A NEMA 17 motor drives a ball screw along a flat bed, and a bracket must hold it at the bed's end. The bed is 15 mm thick and lies on a steel pan. Measured from its top face, the screw's axis is 17 mm up. M5 threads in the end face are 7.5 mm down, 28 mm to each side of the axis. The motor is 42 mm square, with M3 threads on a 31 mm square, a 22 mm pilot and 0.5 N m of torque. A 20 mm coupling begins 12 mm from its mounting face. The screw's own bearing takes all thrust. 120 brackets a year.

With no thrust to carry, the bracket only has to centre the motor and resist 0.5 N m. Across screws 56 mm apart that is 9 N. A plain plate is enough: 6061 aluminium, 70 x 54 x 10 mm, milled from flat bar.

Ten millimetres fits the length available, since the coupling starts 2 mm beyond the plate. It also leaves depth to sink the motor's M3 heads 3.5 mm into the inner face. A 22.1 mm through bore takes the pilot and centres the motor in the plate. It does not by itself set the shaft on the screw's axis: the plate's 5.5 mm holes let it shift 0.25 mm any way on the M5 screws. It can also tilt on them, and as the shaft is 24.5 mm above their line, the two together move it up to 0.33 mm sideways. The pilot has 0.05 mm more. So the shaft is lined up with the screw by dial gauge, to within the offset that the coupling allows, before the M5 screws are tightened.

The two M5 screws sit outside the motor's 42 mm width, so a key reaches them with the motor in place. The lower edge stops 1 mm above the bed's underside. It then cannot touch the pan and lift the bed.

The model, in build123d:

```python
"""End plate.

z = 0 is the bed's top face and x = 0 the middle of its length; the plate lies against its end at x = -392.
The screw's axis runs along x at y = -45, z = 17.
"""

from dataclasses import dataclass, replace
from build123d import *

LEFT = (-1, 0, 0)
RIGHT = (1, 0, 0)
AFT = (0, 1, 0)
UP = (0, 0, 1)
CUT = Mode.SUBTRACT
HANGING = (Align.CENTER, Align.CENTER, Align.MAX)
CLEARANCE = {2.5: 2.9, 3: 3.4, 3.5: 3.9, 4: 4.5, 5: 5.5, 6: 6.6, 12: 13}
COUNTERBORE = {2.5: 5, 3: 6, 4: 8, 5: 10, 6: 11}
CAP = "ISO4762"
SUNK = "ISO10642"
TAPPING = "TAPPING"
SUNK_TAPPING = "WOOD"
DOWEL = "ISO2338"
FORMING = (TAPPING, SUNK_TAPPING)
SUNK_HEADS = {SUNK: 2.24, SUNK_TAPPING: 2}  # head diameter over d
LEAD_IN = 0.4


def grid(us, vs):
    return [(u, v) for u in us for v in vs]


def row(middle, pitch, count):
    return [middle + pitch * (k - (count - 1) / 2) for k in range(count)]


def both(half):
    return (-half, half)


def facing(point, way):
    """The place at a point whose z axis looks along way."""
    return Plane(point, z_dir=way).location


@dataclass(frozen=True)
class Screws:
    """Like screws: each bears at one of the points, its head looks along way, and it passes grip before its thread.

    Of a dowel, the point is its free end, and grip is what stands out of its seat.
    """
    kind: str
    d: float
    length: float
    grip: float
    way: tuple
    points: list

    @property
    def name(self):
        return f"{self.kind} {'' if self.kind in (*FORMING, DOWEL) else 'M'}{self.d:g}x{self.length:g}"

    def at(self, depth=0):
        return [facing(Vector(p) - Vector(self.way) * depth, self.way) for p in self.points]

    def moved(self, place):
        turn = Location((0, 0, 0), place.orientation)
        return replace(self, way=tuple((turn * Pos(self.way)).position), points=[tuple((place * Pos(p)).position) for p in self.points])


BAR_T = 15


@dataclass(frozen=True)
class Motor:
    """A NEMA stepper."""
    size: float
    length: float
    holes: float
    thread: float
    pilot: float
    shaft: tuple  # diameter, length
    encoder: float = 0

    def spots(self, u=0, v=0):
        return [(u + a, v + b) for a, b in grid(both(self.holes / 2), both(self.holes / 2))]


NEMA17 = Motor(42, 48, 31, 3, 22, (5, 24), 18)
SCREW_H = 17
BEAM_HALF = 392
LEG_T = 10
SCREW_OFF = 45
MOTOR_AT = Plane((-BEAM_HALF - LEG_T, -SCREW_OFF, SCREW_H), x_dir=AFT, z_dir=RIGHT).location
X_MOTOR_SCREWS = Screws(CAP, 3, 10, 6.5, UP, [(u, v, 6.5) for u, v in NEMA17.spots()]).moved(MOTOR_AT)
END_PLATE_SCREWS = Screws(CAP, 5, 20, LEG_T, LEFT, [(-BEAM_HALF - LEG_T, -SCREW_OFF + v, -BAR_T / 2) for v in both(28)])


def panel(us, vs, radius=0, mode=Mode.ADD):
    """A rectangle between these limits, in the sketch that is open."""
    with Locations((sum(us) / 2, sum(vs) / 2)):
        size = abs(us[1] - us[0]), abs(vs[1] - vs[0])
        RectangleRounded(*size, radius, mode=mode) if radius else Rectangle(*size, mode=mode)


def holes(places, d, depth, lead_in=0):
    """Holes that go in along -z of each place."""
    with Locations(*places):
        Cylinder(d / 2, depth, align=HANGING, mode=CUT)
        if lead_in:
            Cone(d / 2, d / 2 + lead_in, lead_in, align=HANGING, mode=CUT)


def clearance(*sets, counterbore=0):
    """Clearance holes for these screws, with their countersinks, or counterbores of that depth."""
    for s in sets:
        d = CLEARANCE[s.d]
        holes(s.at(), d, s.grip, (SUNK_HEADS[s.kind] * s.d - d) / 2 if s.kind in SUNK_HEADS else 0)
        if counterbore:
            holes(s.at(-counterbore), COUNTERBORE[s.d], counterbore)


def across(x):
    return Plane.YZ.offset(x)


def motor_seat(axis):
    holes([axis * MOTOR_AT * Rot(X=180)], NEMA17.pilot + 0.1, LEG_T, LEAD_IN)
    clearance(X_MOTOR_SCREWS.moved(axis), counterbore=LEG_T - X_MOTOR_SCREWS.grip)


with BuildPart() as plate:
    with BuildSketch(across(-BEAM_HALF)):
        panel(row(-SCREW_OFF, 70, 2), (1 - BAR_T, SCREW_H + 23), 4)
    extrude(amount=-LEG_T)
    motor_seat(Pos())
    clearance(END_PLATE_SCREWS)

result = plate.part
```
